This part carries two wing spars of a 14 g flapping bird, one to each side, and rocks them through 30 degrees, 17 times a second. It swings on a 1.2 mm steel pin whose head is 4.35 mm ahead of a plane; a second rocker works right behind that plane, but leaves 0.8 mm free behind the link pin. Its own lug, 2.2 mm thick and 7.8 mm from the pivot, reaches 2.7 mm ahead of the plane under the right arm; it comes closest as the wings close, at 1° above level on this part. The spars are 1 mm carbon rods, each rising 15° outward. Their axes pass 1.6 mm above the pivot and lie 1.6 mm ahead of the plane. A link drives it through a 0.8 mm pin on the left, 7.8 mm from the pivot and 6.5° above level. The link's eye runs 2.85 to 4.45 mm ahead of the plane, and its pin's tip ends 0.1 mm ahead. Size it for 25 mN·m about the pivot, which is 3.2 N at the link. One per bird, 200,000 a year.

The shape follows the forces: a V of two round arms, a hub under its middle and a lug for the link under the left arm, all moulded in PA6 as one piece. The arms are 2.5 mm thick and reach 13 mm out, with sockets 5 mm deep for gluing in the spars. They taper to 2.0 mm at the tip. Even there, half the load on one arm, 12.5 mN·m, gives under 20 MPa.

A 1.4 mm web under the arms carries their bending into the hub. The hub is 4.1 mm long, nearly all the room up to the pin's head, because with 0.1 mm of play a short hub would let the wings wag fore and aft. It swells from 2.6 mm at its ends to 3.1 where the arms join. The lug holds the link pin in a blind seat 2.6 mm deep, 0.02 mm under the pin, so it presses in without glue.

The model, in build123d:

```python
"""Front rocker. Z runs aft along the pivot from the brief's plane, X to the bird's right and Y up."""

import math
from build123d import *

DRAFT = 0.6
PIVOT_PIN = (1.2, 13.5, 1.8, 0.5)
LINK_PIN = (0.8, 4.5, 1.3, 0.4)
PLAY, GRIP, END_PLAY, SEAT_FLOOR = 0.1, 0.02, 0.15, 0.6
LEAD_IN = 0.3
EDGE_BREAK = 0.1
DIHEDRAL = 15
ROCKER_X, ROCKER_REACH, ROCKER_ARM_D, ROCKER_WEB, ROCKER_WEB_REACH = 1.6, 13, 2.5, 1.4, 9
ROCKER_HUB_D, ROCKER_HUB_END_D = 3.1, 2.6  # each hub swells toward its arms
ROCKER_TIP_D, ROCKER_TIP_TAPER = 2.0, 3
ROCKER_NOSE, ROCKER_HOLE_D, ROCKER_HOLE_AT = -4.2, 0.8, (4.4, 2.4)
LUG_ARM, LUG_ANGLE, LUG_D, LUG_FRONT = 7.8, 6.5, 2.2, -2.7
REAR_LUG_BLEND = 0.5
LINK_EYE_WIDTH = 1.6
LINK_FRONT = LUG_FRONT - END_PLAY - LINK_EYE_WIDTH
LINK_PIN_X = LINK_FRONT - END_PLAY
LINK_PIN_TIP = LINK_PIN_X + LINK_PIN[1]
FRONT_ROCKER = (-ROCKER_X, ROCKER_NOSE, -END_PLAY / 2, -1, ROCKER_WEB)
SPAR_D = 1.0
SPAR_RISE = 1.6
SOCKET_DEPTH = 5
GLUE_GAP = 0.05


def polar(radius, degrees, centre=(0, 0)):
    return (centre[0] + radius * math.cos(math.radians(degrees)), centre[1] + radius * math.sin(math.radians(degrees)))


STANDING = (Align.CENTER, Align.CENTER, Align.MIN)


def post(at, diameter, root, end):
    """A drafted round boss along Z, from its root to its end."""
    with BuildPart(mode=Mode.PRIVATE) as boss:
        with BuildSketch(Plane.XY.offset(root)), Locations(at):
            Circle(diameter / 2)
        extrude(amount=end - root, taper=DRAFT)
    return boss.part


def pin_seat(at, diameter, mouth, floor, lead_in=LEAD_IN):
    """The room that a core pin leaves along Z: a bore with a lead-in at its mouth."""
    way = math.copysign(1, floor - mouth)
    with BuildPart(mode=Mode.PRIVATE) as seat:
        with BuildSketch(Plane.XZ):
            Polygon((0, mouth), (diameter / 2 + lead_in, mouth), (diameter / 2, mouth + way * lead_in), (diameter / 2, floor), (0, floor), align=None)
        revolve(axis=Axis.Z)
    return Pos(*at) * seat.part


def arm_plane(side, x):
    """Z runs out along a rocker's right (1) or left (-1) arm, on the spar's axis."""
    return Plane(origin=(*polar(SPAR_RISE, 90 + side * DIHEDRAL), x), x_dir=(0, 0, 1), z_dir=(*polar(1, 90 - side * (90 - DIHEDRAL)), 0))


def on_spar_line(out, above=0.0):
    return polar(out, DIHEDRAL, polar(SPAR_RISE + above, 90 + DIHEDRAL))


def lug_place(side):
    return polar(LUG_ARM, 90 - side * (90 - LUG_ANGLE))


def rocker_blank(x, hub_front, hub_rear, side, tab_thickness):
    """A V with its hub under the middle, and a lug for the link under its right (1) or left (-1) arm."""
    lug = lug_place(side)
    with BuildPart(mode=Mode.PRIVATE) as blank:
        with Locations(arm_plane(1, x)):
            Cylinder(ROCKER_ARM_D / 2, ROCKER_REACH, align=STANDING)
        chamfer(blank.edges().filter_by(GeomType.CIRCLE).sort_by(Axis.X)[-1], (ROCKER_ARM_D - ROCKER_TIP_D) / 2, ROCKER_TIP_TAPER, reference=blank.faces().sort_by(Axis.X)[-1])
        split(bisect_by=Plane.YZ)
        mirror(about=Plane.YZ)
        with BuildSketch(Plane.XY.offset(x)):
            reach = on_spar_line(ROCKER_WEB_REACH, -0.6)
            Polygon((0, 0.3 - ROCKER_HUB_D / 2), reach, (0, SPAR_RISE), (-reach[0], reach[1]), align=None)
        extrude(amount=ROCKER_WEB / 2, both=True)
        with BuildSketch(Plane.XY.offset(x)):
            tab = [(abs(lug[0]) - LUG_D / 2 + 0.2, lug[1]), (abs(lug[0]) + LUG_D / 2 - 0.2, lug[1]), on_spar_line(LUG_ARM + 1.5), on_spar_line(LUG_ARM - 2)]
            Polygon(*[(side * out, up) for out, up in tab][::side], align=None)
        extrude(amount=tab_thickness / 2, both=True)
        with BuildSketch(Plane.YZ):
            Polygon((0, hub_front), (ROCKER_HUB_END_D / 2, hub_front), (ROCKER_HUB_D / 2, x), (ROCKER_HUB_END_D / 2, hub_rear), (0, hub_rear), align=None)
        revolve(axis=Axis.Z)
        for end in (LUG_FRONT, max(x + ROCKER_ARM_D / 2, LINK_PIN_TIP + SEAT_FLOOR)):
            add(post(lug, LUG_D, x, end))
        if tab_thickness > ROCKER_WEB:
            tab_front = blank.edges().filter_by_position(Axis.Z, x - tab_thickness / 2 - 0.01, x - tab_thickness / 2 + 0.01)
            fillet(tab_front.filter_by(GeomType.CIRCLE), REAR_LUG_BLEND)
        add(pin_seat((0, 0), PIVOT_PIN[0] + PLAY, hub_front, hub_rear, EDGE_BREAK), mode=Mode.SUBTRACT)
        add(pin_seat(lug, LINK_PIN[0] - GRIP, LUG_FRONT, LINK_PIN_TIP), mode=Mode.SUBTRACT)
        with Locations((0, ROCKER_HOLE_AT[1], x)), GridLocations(2 * ROCKER_HOLE_AT[0], 0, 2, 1):
            Cylinder(ROCKER_HOLE_D / 2, 2 * ROCKER_ARM_D, mode=Mode.SUBTRACT)
    return blank.part


def rocker(x, *sizes):
    with BuildPart() as part:
        add(rocker_blank(x, *sizes))
        for side in (1, -1):
            add(arm_plane(side, x) * pin_seat((0, 0), SPAR_D + GLUE_GAP, ROCKER_REACH, ROCKER_REACH - SOCKET_DEPTH, EDGE_BREAK), mode=Mode.SUBTRACT)
    return part.part


result = rocker(*FRONT_ROCKER)
```
